At the tail of a belt table the mat turns round its shaft, and fingers could be drawn in. Please close that end.

The table's two side walls are 3 mm sheets, 1,654 mm apart inside. Heights are from the tail shaft's axis. The walls end at +70 mm. At the bottom they fold inward, and the inside of that fold is clear of radius from -153 mm upward. Each wall has two plain 9 mm holes for M8 screws, at -136 and +35 mm, 18 mm in from its end.

The turning mat comes within 15 mm of the walls' ends and leaves 19.5 mm free beside each wall. Its radius is 96 mm, and it runs upward at this end. Your part must not project past the ends.

It carries no machine load, but a hand resting on the middle with 20 N must not press it against the mat. It has to come off for cleaning. Wet surroundings; 30 a year.

One folded sheet covers the end: a flat panel with a rim bent inward at each end for the screws. Stainless 304 stands the washing, and laser and brake need no tooling.

The panel is 1,652 mm wide and 222 mm high. At 1,654 mm, the whole space between the walls, it would have no play, and a fold 1 mm out would jam it. The screws draw up the 2 mm. It runs from -152 mm, just above the walls' fold, up to their top edge at +70. Its outer face is flush with the walls' ends.

Above the panel, 33 mm stay open to the mat, which runs up and away from the cover there. It is open below too, and behind a plain panel a hand reaching up would be drawn into a gap that narrows to 12 mm. A lip folded along the lower edge would not prevent that, as it would stay 53 mm below the mat. So a strip 3 mm thick and 28 mm wide is welded across the inside of the panel, square to it, with its top at -60 mm. The strip's edge is 80 mm out from the shaft's axis and 60 mm below it, so 100 mm from the axis and 4 mm from the mat, too little for a finger to be drawn in. At 1,636 mm long, the strip reaches 10 mm past each edge of the mat and ends 5 mm short of the rims, clear of their bends.

The rims are 34 mm deep and lie in the free strip beside the mat. Two 9 mm holes in each, 18 mm from the face, match the walls. Neither has a thread, so a stainless M8 nut is welded inside each rim hole; loose nuts would be hard to reach and could drop into the mat. Four screws release the cover. Screws 16 mm long leave 6.5 mm free to the mat.

Sheet thickness sets how far the wide panel gives. At 3 mm, with the rims holding its ends, 20 N in the middle would move a plain panel about 5 mm. About 12 mm are free to the mat. The welded strip has only 4 mm, but it makes the panel over 40 times as stiff, and the same hand moves it less than 1 mm. It would not stand somebody leaning on it with full weight.

The nuts are bought parts and are not in the model below.

CAD program (CadQuery, mm):

```python
"""Tail cover.

X points out of the table's end, Y across it, Z up. The origin is in the outer face, at the middle of the lower edge, 152 below the tail shaft's axis.
SIDE_Z1, TAIL_COVER_Z, TAIL_COVER_SCREWS and GUARD_TOP are heights above the floor; the axis is at 1005.
"""

import cadquery as cq

BEND_R = {1.5: 1.5, 2: 2, 3: 4, 4: 5, 5: 6.5, 6: 9}  # inside radius by sheet thickness
CLEAR = {4: 4.5, 5: 5.5, 6: 6.6, 8: 9, 10: 11, 12: 13.5}  # ISO 273 medium
TABLE_Y0 = -910
TABLE_Y1 = 750
TABLE_W = TABLE_Y1 - TABLE_Y0
SIDE_T = 3
SIDE_Z1 = 1075
INSIDE_W = TABLE_W - 2 * SIDE_T
COVER_RIM, COVER_SCREW_IN = 34, 18
TAIL_COVER_Z = 853
TAIL_COVER_SCREWS = (869, 1040)
COVER_PLAY = 2  # in all, between the table's walls
GUARD_L, GUARD_W, GUARD_TOP = 1636, 28, 945  # a welded strip whose edge stays 4 off the mat

bottom = TAIL_COVER_Z
screws = TAIL_COVER_SCREWS

width = INSIDE_W - COVER_PLAY
height = SIDE_Z1 - bottom

inside = (
    cq.Workplane("XY", origin=(-COVER_RIM, 0, 0))
    .box(COVER_RIM - SIDE_T, width - 2 * SIDE_T, height, centered=(False, True, False))
    .edges("|Z and >X")
    .fillet(BEND_R[SIDE_T])
)
guard = cq.Workplane("XY", origin=(-SIDE_T - GUARD_W, 0, GUARD_TOP - bottom - SIDE_T)).box(
    GUARD_W, GUARD_L, SIDE_T, centered=(False, True, False)
)
# an M8 nut is welded inside each
holes = (
    cq.Workplane("XZ")
    .pushPoints([(-COVER_SCREW_IN, z - bottom) for z in screws])
    .circle(CLEAR[8] / 2)
    .extrude(INSIDE_W / 2, both=True)
)

cover = (
    cq.Workplane("XY", origin=(-COVER_RIM, 0, 0))
    .box(COVER_RIM, width, height, centered=(False, True, False))
    .edges("|Z and >X")
    .fillet(BEND_R[SIDE_T] + SIDE_T)
    .cut(inside)
    .union(guard)
    .cut(holes)
)

result = cover
```
